A driverless carrier needs a rear bumper that carries its touch sensor and a radar. Positions are from the centre of the two frame brackets' end plane, at their mid-height.
- The brackets are steel channels, 110 high and 42 wide, ending flat against the bumper and welded to it. Their outer faces are 95 mm either side of centre.
- A contact edge, 660 x 40 x 40, sits on the outside, 40 below the datum, with M6 screws at ±339.
- A radar, 110 x 70 x 26, sits outside, 70 above, with M6 screws at ±64.
- Their leads pass inward between the two, through a grommet for a 25 mm hole.
- Take 500 N pushed forward at either end, 400 mm from centre.
- The tyres leave 100 mm of depth ahead of the bracket ends.
- It works in rain and spray. 200 a year.

Two sensors, two brackets and a push at the far ends call for a wide, stiff plate. I fold a shallow pan from 2 mm DC01, laser-cut and powder coated, 800 wide, 228 high and 48 deep, open toward the vehicle. No die is needed. The brackets are welded on before the coating, so that the heat doesn't burn it off.

The flanges do the work. At the brackets, 500 N on a 305 mm overhang makes 153 N m. The folded section has about 2,690 mm³, so the stress is 57 MPa. A flat 2 mm plate of that height has 152 mm³ and would bend for good.

The flanges stop 6 mm short of the corners, so the four bends don't run into each other. The free corners of the two end flanges are rounded to 12 mm. Four 8.7 mm holes take M6 clinch nuts, so the sensors screw on from outside alone. The 25 mm cable hole lies between radar and contact edge, and between the brackets.

CAD program (CadQuery, mm):

```python
"""Rear bumper."""

import cadquery as cq

GROMMET_HOLE = 25
BUMPER_HALF_W = 400
REAR_BUMPER_Z = (160, 388)
REAR_BUMPER_DEPTH = 48
BUMPER_T = 2
NOSE_CREASE = ((215, 340), (247, 190))  # belongs to the vehicle's front bumper; no size of this one depends on it
BUMPER_UNITS = {  # size, and places (end, y, z): end -1 is this bumper, 1 the vehicle's front one; z is from the ground, with the brief's datum at 240
    "Radar": ((110, 70, 26), [(1, 0, 250), (-1, 0, 310)]),
    "Radio receiver": ((70, 56, 24), [(1, 155, 250)]),
    "Bumper switch": ((340, 22, 85), [(1, 0, 307)]),
    "Contact edge": ((660, 40, 40), [(-1, 0, 200)]),
}
BUMPER_LEAD_Z = {1: NOSE_CREASE[0][1] - 4, -1: 242}  # their grommets
CLINCH_HOLE = 8.7  # for M6


def folded(half_w, depth, t, plane="XY"):
    """Section of a sheet folded into a channel: the outer face is at half_w and 0, bends have the inside radius t."""
    return (
        cq.Workplane(plane)
        .moveTo(-half_w, depth)
        .vLineTo(2 * t)
        .tangentArcPoint((2 * t, -2 * t))
        .hLineTo(half_w - 2 * t)
        .tangentArcPoint((2 * t, 2 * t))
        .vLineTo(depth)
        .hLineTo(half_w - t)
        .vLineTo(2 * t)
        .tangentArcPoint((-t, -t))
        .hLineTo(-half_w + 2 * t)
        .tangentArcPoint((-t, t))
        .vLineTo(depth)
        .close()
    )


def bumper_unit_feet(name):
    return [(a * (BUMPER_UNITS[name][0][0] / 2 + 9), 0) for a in (-1, 1)]


def bumper_nuts(e):
    """(y, z) of the screws of all units at one end."""
    return [(y + dy, z) for name, (_, spots) in BUMPER_UNITS.items() for end, y, z in spots if end == e for dy, _ in bumper_unit_feet(name)]


def make_rear_bumper():
    """A shallow pan, open toward the vehicle: x runs across, y up, z forward. The origin is the middle of its outer face, 34 above the brief's datum and 2 behind it."""
    half_h, depth, gap = (REAR_BUMPER_Z[1] - REAR_BUMPER_Z[0]) / 2, REAR_BUMPER_DEPTH, 2 * BUMPER_T + 2
    pan = folded(half_h, depth, BUMPER_T, "YZ").extrude(BUMPER_HALF_W - gap, both=True)
    ends = (
        folded(BUMPER_HALF_W, depth, BUMPER_T, "XZ")
        .extrude(half_h - gap, both=True)
        .edges("|X and >Z")
        .fillet(12)
    )
    pan = pan.union(ends)
    for spots, d in ((bumper_nuts(-1), CLINCH_HOLE), ([(0, BUMPER_LEAD_Z[-1])], GROMMET_HOLE)):
        points = [(y, z - sum(REAR_BUMPER_Z) / 2) for y, z in spots]
        pan = pan.cut(cq.Workplane("XY").pushPoints(points).circle(d / 2).extrude(BUMPER_T))
    return pan


result = make_rear_bumper()
```
